A vial rack is built from a floor and two perforated plates, each 2.66 mm thick, with 25 mm of space between neighbouring sheets, and these posts set that space at the four corners of both levels. From the rack's middle they stand at x = ±138, y = ±124, which is 6 mm from the plates' edges, and M3 screws or studs enter from both ends by up to 6.7 mm. People lift the full rack by its plates, so about 12 N pulls on each post, more with a jerk, and the rack gets splashed and washed; eight per rack make 2,000 a year.

The length is given and the pull is small, so what remains is a diameter that holds an M3 thread and stays within the 6 mm to the plate's edge. Round 6061 bar of 6.35 mm does both and needs no turning on its outside: it is faced, drilled and tapped at each end.

The threads are 8 mm deep, more than the 6.7 mm that a stud needs, so nothing bottoms before the plates are tight. With the drill's run-out, each hole ends about 9.5 mm in, and some 6 mm stay solid in the middle. The two ends can't meet.

Both ends are alike, so a post can't be fitted upside down. Anodising protects it from washing.

CAD program (build123d, mm):

```python
"""Rack post."""

import math
from build123d import *

UP = (0, 0, 1)
DOWN = (0, 0, -1)
RIGHT = (1, 0, 0)
REAR = (0, 1, 0)
PITCH = {3: 0.5, 4: 0.7, 5: 0.8}  # ISO metric coarse
DRILL_POINT, LEAD_IN = 140, 0.4
POST_D = 6.35
POST_H = 25
POST_THREAD = 8


def at(way, *points, x=None, on=Location()):
    """A place at each point of the frame on, with its z along way."""
    return [on * Location(Plane(p, x_dir=x or (REAR if way[0] else RIGHT), z_dir=way)) for p in points]


def half_section(*points):
    """The outline of a round piece from (diameter, z) points, to revolve about z."""
    return Face(Wire.make_polygon([(d / 2, 0, z) for d, z in points]))


def hole(d, depth, sink=0, bore=None, point=False, lead=False, angle=DRILL_POINT):
    """A hole down from each current place, with a countersink, a counterbore (diameter, depth), a lead-in or the drill's point."""
    first = bore[0] if bore else d
    sink = first + 2 * LEAD_IN if lead else sink
    mouth = [(sink, 0), (first, (first - sink) / 2)] if sink else [(first, 0)]
    mouth += [(first, -bore[1]), (d, -bore[1])] if bore else []
    tip = d / 2 / math.tan(math.radians(angle / 2)) if point else 0
    add(Solid.revolve(half_section((0, 0), *mouth, (d, -depth), (0, -depth - tip)), 360, Axis.Z), mode=Mode.SUBTRACT)


def tapped(d, depth):
    """A blind thread, and its core hole two pitches deeper."""
    hole(d, depth)
    hole(d - PITCH[d], depth + 2 * PITCH[d], point=True)


with BuildPart() as post:
    with BuildSketch():
        Circle(POST_D / 2)
    extrude(amount=POST_H)
    with Locations(*at(UP, (0, 0, POST_H)), *at(DOWN, (0, 0, 0))):
        tapped(3, POST_THREAD)

result = post.part
```
